- Front sealing frame of a wall-hung inverter's tub. Two covers close on it; the lower must come off while the upper stays sealed.
- Datum: x from the middle, z up from the covers' lower edge.
- Joins, watertight all round, the front end of a 2 mm aluminium 5052 band: outside 415×651 mm, corners R18.5, from z 3.5.
- Holds closed M5 nuts with 7 mm bodies and 9 mm collars. Upper cover: x 0, ±150 at z 204 and 642; x ±195 at z 269, 444, 584. Lower cover: x ±69, ±195 at z 184; x ±69 at z 16; x ±192 at z 19.
- Each cover presses a 7 mm wide foam ring on it, inside its nuts.
- A carrier 362.4 mm wide, z 222 to 598, goes in from the front. A partition 362 mm wide ends in the lower opening, at z 170.5.
- Outdoors, IP65, from -25 °C. 20,000 a year.

Two covers that open separately need a frame with a bar across it. The bar is 46 mm wide and holds both screw rows, 20 mm apart, with a foam run beyond each. Lifting the lower cover leaves the upper foam squeezed.

I blank the frame from 2 mm 5052, the band's own alloy, and weld it on. Turning it inward from the band would not work: the frame is 25.5 mm wide, and the corners have a radius of only 18.5 mm.

Both openings are 364 mm wide, which passes the carrier with 0.8 mm a side. The lower one ends at z 171, 0.5 mm above the partition. From an opening's edge to the nuts' axes is at least 13 mm; less half a collar, 8.5 mm is left for the 7 mm foam.

One stroke pierces the openings and all twenty 7 mm holes and cuts the outline, so the nuts keep their places relative to each other and to the covers' screws.

CAD program (FreeCAD, mm):

```python
"""Tub flange, drawn flat: y is the height above the covers' lower edge (the brief's z), and z runs from the band's end toward the covers."""

import FreeCAD as App
import Part
from FreeCAD import Vector

SHEET = 2  # the frame's thickness
WIDTH = 422
HEIGHT = 658
CORNER = 22
SCREW_INSET = 16
SCREW_X = WIDTH / 2 - SCREW_INSET
UPPER_ROW, LOWER_ROW, CORNER_INSET = 204, 184, 19
UPPER_SCREWS = [(x, z) for z in (HEIGHT - SCREW_INSET, UPPER_ROW) for x in (-150, 0, 150)] + [(s * SCREW_X, z) for z in (584, 444, 269) for s in (-1, 1)]
LOWER_SCREWS = [(s * x, z) for x, z in ((SCREW_X, LOWER_ROW), (69, LOWER_ROW), (69, SCREW_INSET), (WIDTH / 2 - CORNER_INSET, CORNER_INSET)) for s in (-1, 1)]
OPENING_INSET, OPENING_R = 13, 5  # from the screw rows
OPENING_W = 2 * (SCREW_X - OPENING_INSET)
UPPER_OPENING = (UPPER_ROW + OPENING_INSET, HEIGHT - SCREW_INSET - OPENING_INSET)
LOWER_OPENING = (SCREW_INSET + OPENING_INSET, LOWER_ROW - OPENING_INSET)
TUB_INSET = 3.5
TUB_W, TUB_H, TUB_R = WIDTH - 2 * TUB_INSET, HEIGHT - 2 * TUB_INSET, CORNER - TUB_INSET
BLIND_NUT_D = 7


def rounded_plate(width, height, radius, low):
    plate = Part.makeBox(width, height, SHEET, Vector(-width / 2, low, 0))
    corners = [e for e in plate.Edges if e.BoundBox.ZLength > SHEET / 2]
    return plate.makeFillet(radius, corners)


flange = rounded_plate(TUB_W, TUB_H, TUB_R, TUB_INSET)
for low, high in (UPPER_OPENING, LOWER_OPENING):
    flange = flange.cut(rounded_plate(OPENING_W, high - low, OPENING_R, low))
flange = flange.cut([Part.makeCylinder(BLIND_NUT_D / 2, SHEET, Vector(x, z, 0)) for x, z in UPPER_SCREWS + LOWER_SCREWS])

result = flange
Part.show(result)
```
